- Holds the outer end of a pivot pin on which a lift table's upper frame hangs on a scissor arm. A lug on the arm's other side holds the inner end.
- Positions are from the table's middle, along the pin. The arm is 30 thick with its outer face at 173, and a shim needs 2 beside it. The frame rail's flat inner face is at 225.
- The pin is 25 in diameter and ends at 199. It has a vertical 8 mm cross hole at 187, and must neither turn nor creep out.
- The pivots on both sides must line up. A 26 hole in one rail gives access along their axis.
- Load: 1000 kg and about 100 kg of top. Folded, the two pivots bear 596/843 of 10.8 kN, so 3.8 kN each.
- 25,000 lifts among oil and road salt.
- 1,000 a year.

The rail stands 52 away from the arm, so a turned boss bridges the space: 50 long, which leaves 2 for the shim, and 40 in diameter. It is welded to the rail, and S235 is enough. Even if the inner lug took nothing, 3.8 kN on a lever of 67 would give 49 N/mm2 at the rail.

The first 27 of the bore is the pin's seat, at 25. The pin goes 24 deep, so its end stays within the seat. Behind the seat the bore opens to 26, where the reamer runs out.

Welding heat would pull two finished bores out of line. Both sides are therefore reamed together afterwards, through the hole in the rail.

An 8 mm hole crosses the boss 12 from its face and meets the one in the pin. A spring pin there stops both turning and creeping. The face is chamfered by 1, inside and out, and the boss is coated with the frame.

The part in CadQuery (millimetres):

```python
"""Frame boss. z = 0 is its face beside the arm, 175 from the table's middle; z runs outward to the rail, and x is vertical."""

import cadquery as cq

SPRING_PIN_D = 8
RAIL_T = 6
RAIL_Y = 240
RAIL_HOLE = 26
RAM_ARM_T = 30
INNER_OUT, ARM_GAP = 173, 2  # the inner arms' outer face; the room for a shim, at both faces of an arm
OUTER_IN = INNER_OUT + ARM_GAP
LOW_OUT = OUTER_IN + RAM_ARM_T
PIN_D = 25
BOSS_D = 40
BOSS_SEAT_L, BOSS_PIN_AT = RAIL_Y - RAIL_T - LOW_OUT - ARM_GAP, 12
FRAME_IN = 225

length = FRAME_IN - INNER_OUT - ARM_GAP

part = (
    cq.Workplane("XY")
    .circle(BOSS_D / 2)
    .circle(PIN_D / 2)
    .extrude(length)
    .faces("<Z")
    .edges()
    .chamfer(1)
)

seat = cq.Workplane("XY", origin=(0, 0, BOSS_SEAT_L)).circle(RAIL_HOLE / 2).extrude(length)
pin_hole = (
    cq.Workplane("YZ", origin=(0, 0, BOSS_PIN_AT))
    .circle(SPRING_PIN_D / 2)
    .extrude(BOSS_D, both=True)
)

result = part.cut(seat).cut(pin_hole)
```
